We need 6,000 a year of a small pivot, two per light, on which a folding floor stand turns. It fixes to the inner face of a steel leg; take that face as zero.

Two M4 countersunk screws come through the leg, 12 mm apart on a vertical line. Against the leg lies a rubber drag washer, 30 mm outside and 22.4 mm inside, 2 mm thick and to be squeezed to 1.7 mm. Next comes the stand's 3 mm steel strap. Its hole is 22.8 mm across, with two opposite teeth, each 36 degrees wide, that reach in to 16.8 mm. The pivot must keep the strap on, let it swing 85 degrees from folded, and then stop it against 3 N m. Folded, the teeth lie on a line 49 degrees from the vertical, and opening turns them away from it. The lamp head turns past 10.5 mm from the leg. Rain and road dirt are normal.

The hub has to be a bearing, a stop and a spacer in one, and that shape is cheap to repeat as a die casting. I use A380 aluminium, powder coated, with two M4 threads through it.

The hub is 4.7 mm high: 3 mm of strap plus 1.7 mm of squeezed washer. It seats metal to metal on the leg, so the screws can't crush the rubber further. A 30 mm flange, 3.5 mm thick, keeps the strap on. The total of 8.2 mm leaves 2.3 mm to the passing head.

The core is 16 mm across, with two wings out to 22 mm. Teeth of 36 degrees and a swing of 85 leave 59 degrees for each wing; I make them 56 for play at the folded end. At the stop each tooth presses with about 155 N on some 8 mm², or 20 MPa. The wings are centred on the screws, where they leave 3 mm of metal outside each thread. The core alone would leave none.

The model, in CadQuery:

```python
"""Swivel head."""

from math import cos, radians, sin
import cadquery as cq

STRAP_T = 3
SWIVEL_SCREWS = 12
SWIVEL_D = 30
SWIVEL_T = 3.5
HUB_D = 22
CORE_D = 16
HUB_ANGLE = 56
DRAG_GAP = 1.7


def ring(radius, count, start=0):
    return [(radius * cos(radians(start + 360 * k / count)), radius * sin(radians(start + 360 * k / count))) for k in range(count)]


SWIVEL_HOLES = ring(SWIVEL_SCREWS / 2, 2, 90)


def swivel_head_casting():
    """The stand's strap turns on the hub's two wings. z = 0 is the flange's face that it runs on; the leg's inner face is at z = 4.7."""
    disc = (
        cq.Workplane("XZ")
        .polyline([(0, -SWIVEL_T), (SWIVEL_D / 2 - 0.2, -SWIVEL_T), (SWIVEL_D / 2, 0), (0, 0)])
        .close()
        .revolve(360, (0, 0), (0, 1))
        .edges("<Z")
        .fillet(1)
    )

    # Where each wing starts and ends, on the core and on the hub's rim
    core_start = ring(CORE_D / 2, 2, 90 - HUB_ANGLE / 2)
    core_end = ring(CORE_D / 2, 2, 90 + HUB_ANGLE / 2)
    rim_start = ring(HUB_D / 2, 2, 90 - HUB_ANGLE / 2)
    rim_end = ring(HUB_D / 2, 2, 90 + HUB_ANGLE / 2)
    hub = (
        cq.Workplane("XY")
        .moveTo(*core_start[0])
        .lineTo(*rim_start[0])
        .threePointArc((0, HUB_D / 2), rim_end[0])
        .lineTo(*core_end[0])
        .threePointArc((-CORE_D / 2, 0), core_start[1])
        .lineTo(*rim_start[1])
        .threePointArc((0, -HUB_D / 2), rim_end[1])
        .lineTo(*core_end[1])
        .threePointArc((CORE_D / 2, 0), core_start[0])
        .close()
        .extrude(STRAP_T + DRAG_GAP, taper=1.5)
    )
    return disc.union(hub)


holes = (
    cq.Workplane("XY", origin=(0, 0, -SWIVEL_T))
    .pushPoints(SWIVEL_HOLES)
    .circle(2)
    .extrude(SWIVEL_T + STRAP_T + DRAG_GAP)
)

result = swivel_head_casting().cut(holes)
```
